First link of a wafer robot's arm, from shoulder to elbow, 185 mm apart. Datum: shoulder axis, link's underside z = 0.

Below:
- reducer output at z = 6, recess 29 mm, twelve M3 on a 40 circle; housing 64 mm;
- fixed seal tongue, 118 to 124 mm across, up to z = 2.5;
- fixed 8 mm stop pin at radius 52, opposite the elbow at mid-swing, up to z = 6.5; the link stops on pads 78.7° each way.

Inside:
- a fixed post in a 26 × 5 bearing on the axis;
- a 25 mm belt at z = 10.5 to 35.5, round pulleys of 111 and 56 mm; below z = 15 the large one is hollow, 100 mm across;
- belt tensioner, M8 at (113.5, 16.8), seated at z = 11;
- connectors, M3 at (80, −23), z = 34;
- elbow post, flange 46 mm, seated at z = 5, four M4 on a 36 circle.

The forearm's ring passes at z = 43; a lid must fit below. Loads: belt 1,080 N, bending 45 N·m, drive 34 N·m. 240 a year.

This link is a housing for its belt as much as a beam, so I make it a trough, milled from solid 6061-T6. The shoulder's spigot and bearing seat are cut in one set-up, because they share an axis.

The belt sets the outline. Round the large pulley its back runs at 56.9 mm. With 1.6 mm of air and a 6.5 mm wall the end's radius is 65 mm; at the elbow 45 mm is enough. The wall takes the lid's M2.5 threads. At 40 mm high, it leaves 3 mm for the lid and its gap.

The floor is 6 mm, but 9 mm near the shoulder, where the stop pin's groove is 7 deep and leaves 2. A 14 mm boss on the axis holds the bearing and the twelve M3 screws. The drive's 34 N·m puts about 140 N on each.

A ring groove, 117 to 125 mm across and 3 deep, clears the seal tongue by 0.5 mm all round. Pads for tensioner and connectors are left standing in the pocket.

The part in CadQuery (millimetres):

```python
"""Upper link."""

import math
import cadquery as cq

PITCH = {2.5: 0.45, 3: 0.5, 4: 0.7, 5: 0.8, 6: 1, 8: 1.25}
CLEAR = {2.5: 2.9, 3: 3.4, 4: 4.5, 5: 5.5, 6: 6.6, 8: 9}
CAP_HEAD = {3: 5.5, 4: 7, 5: 8.5, 6: 10, 8: 13}
SINK = 2.24  # countersunk head, in diameters
SLIP = 0.04
FIT = 0.02  # the bearing's seat is bored so much under, to grip it


def polar(radius, angle, centre=(0, 0)):
    return centre[0] + radius * math.cos(math.radians(angle)), centre[1] + radius * math.sin(math.radians(angle))


def bolt_circle(d, count, start=0, centre=(0, 0)):
    return [polar(d / 2, start + 360 * k / count, centre) for k in range(count)]


def on(body, z, points):
    """Places on a face that looks up."""
    return body.copyWorkplane(cq.Workplane("XY", origin=(0, 0, z))).pushPoints(points)


def under(body, z, points):
    """Places on a face that looks down."""
    plane = cq.Plane(origin=(0, 0, z), xDir=(1, 0, 0), normal=(0, 0, -1))
    return body.copyWorkplane(cq.Workplane(plane)).pushPoints([(x, -y) for x, y in points])


def inset(circles, wall):
    return [(x, y, r - wall) for x, y, r in circles]


LINK = 185
STRETCH = 360
ARM_MOST = math.degrees(math.asin(STRETCH / (2 * LINK)))
REDUCER_17 = dict(flange=84, flange_t=7, circle=74, bolt=3, body=64, depth=28.5, out_z=20, out=54, recess=29, out_circle=40, in_z=-35.5, input=32, in_circle=25.5, shaft=24, bore=19)
REDUCER_BOLTS = 12
OUT_SPIGOT = 1.7
TURRET_TOP = 758
DECK_SEAT = 4
REDUCER_Z = TURRET_TOP - DECK_SEAT
SHOULDER_STOP_R = 52
SHOULDER_PIN = 8
SHOULDER_STOP_OVER = 2
SHOULDER_STOP_DEEP = 7
STOP_PAD_W = SHOULDER_PIN + 1
STOP_PAD_ARC = 12
STOP_PAD_FROM = ARM_MOST + SHOULDER_STOP_OVER + math.degrees((SHOULDER_PIN + STOP_PAD_W) / 2 / SHOULDER_STOP_R)
SHOULDER_GROOVE = (117, 125)
SHOULDER_GROOVE_DEEP = 3
UPPER_Z = 768
LINK_H = 40
LINK_WALL, LINK_FLOOR = 6.5, 6
UPPER = [(0, 0, 65), (LINK, 0, 45)]
UPPER_SCREWS = [(-61.5, 0), (0, -61.5), (0, 61.5), (110, -49.5), (110, 49.5)]
CAP_SCREWS = [(LINK, -41.5), (LINK + 41.5, 0), (LINK, 41.5)]
BOSS_D, BOSS_H, STEADY_BEARING = 76, 14, (17, 26, 5)
LINK_PAD, LINK_PAD_END = 9, 45  # the floor is thicker at a link's near end
UPPER_BELT = dict(large=70, small=35, teeth=133, width=25, idler=(112, 16.8), plug=(80, -23), drop=103)
THROW = 1.5
IDLER_PAD = 11
IDLER_PAD_D = 30
PLUG_STUB = (8, 34)
POST_FLANGE = 46
POST_SEAT = 1
POST_BOLTS = bolt_circle(36, 4, 45, (LINK, 0))


def tangents(circles):
    """A line wrapped anticlockwise round circles (x, y, r): each circle with the headings in and out."""
    out = [math.atan2(b[1] - a[1], b[0] - a[0]) + math.asin((a[2] - b[2]) / math.dist(a[:2], b[:2])) for a, b in zip(circles, circles[1:] + circles[:1])]
    return [(c, out[k - 1], out[k - 1] + (out[k] - out[k - 1]) % math.tau) for k, c in enumerate(circles)]


def on_round(circle, heading):
    return circle[0] + circle[2] * math.sin(heading), circle[1] - circle[2] * math.cos(heading)


def slab(circles, z0, z1):
    arcs = [[on_round(c, h) for h in (a, (a + b) / 2, b)] for c, a, b in tangents(circles)]
    outline = cq.Workplane("XY", origin=(0, 0, z0)).moveTo(*arcs[0][0])
    for k, (start, middle, end) in enumerate(arcs):
        if k:
            outline = outline.lineTo(*start)
        outline = outline.threePointArc(middle, end)
    return outline.close().extrude(z1 - z0)


def cylinder(d, height, centre=(0, 0), z=0):
    return cq.Workplane("XY", origin=(*centre, z)).circle(d / 2).extrude(height)


def tapped(body, z, points, size, depth):
    """Blind threads, drilled three pitches deeper."""
    body = on(body, z, points).hole(size, depth)
    return on(body, z, points).hole(round(size - PITCH[size], 2), depth + 3 * PITCH[size])


def seat(x, z, d, depth, lead=0.5):
    """A bore with a lead-in."""
    return (
        cq.Workplane("XZ", origin=(x, 0, z))
        .polyline([(0, 0), (d / 2 + lead, 0), (d / 2, -lead), (d / 2, -depth), (0, -depth)])
        .close()
        .revolve(360, (0, 0), (0, 1))
    )


UPPER_IDLER_SCREW = (UPPER_BELT["idler"][0] + THROW, UPPER_BELT["idler"][1])

unit = REDUCER_17
face, swing = REDUCER_Z + unit["out_z"] - UPPER_Z, STOP_PAD_FROM + STOP_PAD_ARC

# The hollow, with the idler's pad, the plugs' stub and the far post's seat.
hollow = inset(UPPER, LINK_WALL)
slope, corner = math.asin((hollow[0][2] - hollow[1][2]) / LINK), 7
half = (hollow[0][2] - corner - (LINK_PAD_END + corner) * math.sin(slope)) / math.cos(slope)
link = (
    slab(UPPER, 0, LINK_H)
    .cut(slab(hollow, LINK_PAD, LINK_H))
    .cut(slab([(LINK_PAD_END + corner, -half, corner), hollow[1], (LINK_PAD_END + corner, half, corner)], LINK_FLOOR, LINK_PAD))
    .union(cylinder(IDLER_PAD_D, IDLER_PAD, UPPER_IDLER_SCREW))
)
link = on(link, IDLER_PAD, [UPPER_IDLER_SCREW]).hole(8, IDLER_PAD)
link = link.union(cylinder(*PLUG_STUB, UPPER_BELT["plug"]))
link = tapped(link, PLUG_STUB[1], [UPPER_BELT["plug"]], 3, 7)
link = link.cut(seat(LINK, LINK_FLOOR, POST_FLANGE, POST_SEAT, 0.3))
link = under(link, 0, POST_BOLTS).cskHole(CLEAR[4], SINK * 4, 90, LINK_FLOOR)

link = link.union(cylinder(BOSS_D, BOSS_H))
link = under(link, 0, [(0, 0)]).hole(unit["body"] + 2, face)
# centres the link in the reducer's output
link = link.union(cylinder(unit["recess"] - SLIP, OUT_SPIGOT, z=face - OUT_SPIGOT))
link = link.cut(seat(0, BOSS_H, STEADY_BEARING[1] - FIT, BOSS_H))
link = on(link, BOSS_H, bolt_circle(unit["out_circle"], REDUCER_BOLTS)).cboreHole(CLEAR[3], CAP_HEAD[3] + 1, 3.5, BOSS_H)

# the stop pin runs in here
start, end = 180 - swing, 180 + swing
inner, outer = SHOULDER_STOP_R - STOP_PAD_W / 2, SHOULDER_STOP_R + STOP_PAD_W / 2
stop_slot = (
    cq.Workplane("XY")
    .moveTo(*polar(outer, start))
    .threePointArc(polar(outer, 180), polar(outer, end))
    .threePointArc(polar(STOP_PAD_W / 2, end + 90, polar(SHOULDER_STOP_R, end)), polar(inner, end))
    .threePointArc(polar(inner, 180), polar(inner, start))
    .threePointArc(polar(STOP_PAD_W / 2, start - 90, polar(SHOULDER_STOP_R, start)), polar(outer, start))
    .close()
    .extrude(SHOULDER_STOP_DEEP)
)
groove = cq.Workplane("XY").circle(SHOULDER_GROOVE[1] / 2).circle(SHOULDER_GROOVE[0] / 2).extrude(SHOULDER_GROOVE_DEEP)
link = link.cut(stop_slot).cut(groove)
link = tapped(link, LINK_H, UPPER_SCREWS + CAP_SCREWS, 2.5, 7)

result = link
```
